- Presses a touchscreen against the inside of a robot's face plate, and carries the screen's interface board.
- Datum: the screen's centre, and its rear face.
- Screen: 176 x 110 mm, on a foam gasket 1.5 mm thick that must be squeezed to 1 mm.
- Face plate: four M3 standoffs on 190 x 90 mm. They end level with the screen's rear face once the gasket is squeezed.
- Interface board: 110 x 76 mm, behind the part and centred on it, M3 fixings on 100 x 66 mm.
- The screen's leads come out about 72 mm to the side of centre.
- Free room in the head, centred on the screen: 240 x 144 mm. The way in from the rear is only 219 mm wide, between the two lugs that hold the head's cover.
- Load: a finger pressing with 30 N.
- 300 a year.

The standoffs already set the gasket's squeeze, so the clamp only has to be flat: a laser-cut plate of 1.5 mm DC01, zinc plated.

It measures 204 x 116 mm. That covers the screen and leaves 7 mm or more from each fixing's centre to the edge. The four fixing holes are 3.4 mm for M3, and they lie outside the screen, so no screw passes near the glass.

Two openings of 26 x 70 mm, 72 mm each side of centre, let the leads through. They clear the interface board's edges by 4 mm. Four 4.2 mm holes take pressed-in standoffs for that board, so it can be mounted on the bench and go in together with the clamp.

A 30 N press at the middle of the 190 mm span gives 1,425 N mm and 33 MPa. Beside the openings, where only 46 mm of width remains, it is about 31 MPa. The stiff screen spreads the press, so both are upper limits.

The part in CadQuery (millimetres):

```python
"""Screen clamp."""

import cadquery as cq

LIGHT_SHEET = 1.5
CLEARANCE = {3: 3.4, 4: 4.5, 5: 5.5, 6: 6.6, 8: 8.5, 18: 18.5, 22: 22.5}
STANDOFF_D = 4.2  # self-clinching standoff M3
BOARD_HOLE_INSET = 5
CLAMP = (204, 116)
CLAMP_SCREWS = (190, 90)
INTERFACE = (110, 76)


def grid(size, centre=(0, 0)):
    """The four corners of a hole pattern."""
    return [(centre[0] + i * size[0] / 2, centre[1] + j * size[1] / 2) for j in (-1, 1) for i in (1, -1)]


def board_holes(size, centre=(0, 0), columns=2):
    width, depth = (v - 2 * BOARD_HOLE_INSET for v in size)
    return [(centre[0] + width * (0.5 - i / (columns - 1)), centre[1] + j * depth / 2) for j in (-1, 1) for i in range(columns)]


# the screen's leads pass here
windows = (
    cq.Workplane("XY")
    .pushPoints([(-72, 0), (72, 0)])
    .rect(26, 70)
    .extrude(LIGHT_SHEET)
    .edges("|Z")
    .fillet(6)
)

clamp = (
    cq.Workplane("XY")
    .rect(*CLAMP)
    .extrude(LIGHT_SHEET)
    .edges("|Z")
    .fillet(6)
    .cut(windows)
    .faces(">Z")
    .workplane(origin=(0, 0, LIGHT_SHEET))
    .pushPoints(grid(CLAMP_SCREWS))
    .hole(CLEARANCE[3])
    .pushPoints(board_holes(INTERFACE))
    .hole(STANDOFF_D)
)

result = clamp
```
